At the top of a lamp stand's column, this part carries the lamp head and must also fit other heads made for the standard 15.9 mm lighting spigot or a 1/4-20 UNC thread. The column's last tube is 16 mm outside and 14 mm inside, with a 3 mm cross hole 4.5 mm below its end; when the column is down, that end is level with a collar whose top has a 17 mm recess, and the part must rest on the collar. Our head's socket is 34.6 mm deep with an M5 lock screw 15 mm above its mouth; slackened by half a turn, the screw must let the head pan but not lift off. The joint takes 5 N m of bending, and we need 20,000 a year.

Everything here is round, so it is turned from 6061-T6 bar, cross-drilled and anodised.

A 13.8 mm tail, 20 mm long, slips into the tube and is held by a 3 mm spring pin. The 19 mm flange is wider than the collar's recess, so it lands on the collar when the column is down, and its upper face carries the head. Above it stand 26 mm of 15.9 mm spigot and an 8 mm stud with a relief groove below the thread. Together they fill 34 mm of the socket.

The lock screw bears in a waist 7 mm wide and 12 mm across. The waist is nearly 2 mm deep and half a turn backs the screw out 0.4 mm, so the head turns but stays on. At 5 N m, waist and pin hole both see about 30 MPa, far below the alloy's yield.

The part in CadQuery (millimetres):

```python
"""Spigot."""

import cadquery as cq

PLAY = 0.2  # of the tail in the tube, on the diameter
TUBES = ((26, 1), (22, 0.7), (19, 0.7), (16, 1))  # diameter, wall
SPIGOT_D, SPIGOT_L, SPIGOT_TAIL = 15.9, 26, 20  # 5/8 inch lighting spigot
FLANGE_D, FLANGE_H = 19, 4
WAIST_D, WAIST_W, WAIST_Z = 12, 7, 15
STUD_D = 6.35
STUD_L = 8
RELIEF_D = 4.6
RELIEF_W = 2
PIN_D = 3
PIN_Z = 4.5
CHAMFER = 1

tail, top = (TUBES[3][0] - PLAY) / 2 - TUBES[3][1], FLANGE_H + SPIGOT_L
low, high = (FLANGE_H + WAIST_Z + s * WAIST_W / 2 for s in (-1, 1))

half = [
    (0, -SPIGOT_TAIL),
    (tail - CHAMFER, -SPIGOT_TAIL),
    (tail, -SPIGOT_TAIL + CHAMFER),
    (tail, 0),
    (FLANGE_D / 2, 0),
    (FLANGE_D / 2, FLANGE_H),
    (SPIGOT_D / 2, FLANGE_H),
    (SPIGOT_D / 2, low),
    (WAIST_D / 2, low),
    (WAIST_D / 2, high),
    (SPIGOT_D / 2, high),
    (SPIGOT_D / 2, top - CHAMFER),
    (SPIGOT_D / 2 - CHAMFER, top),
    (RELIEF_D / 2, top),
    (RELIEF_D / 2, top + RELIEF_W),
    (STUD_D / 2, top + RELIEF_W),
    (STUD_D / 2, top + STUD_L - CHAMFER),
    (STUD_D / 2 - CHAMFER, top + STUD_L),
    (0, top + STUD_L),
]
spigot = cq.Workplane("XZ").polyline(half).close().revolve(360, (0, 0, 0), (0, 1, 0))

pin = (
    cq.Workplane("XZ", origin=(0, 0, -PIN_Z))
    .circle(PIN_D / 2)
    .extrude(FLANGE_D / 2, both=True)
)

result = spigot.cut(pin)
```
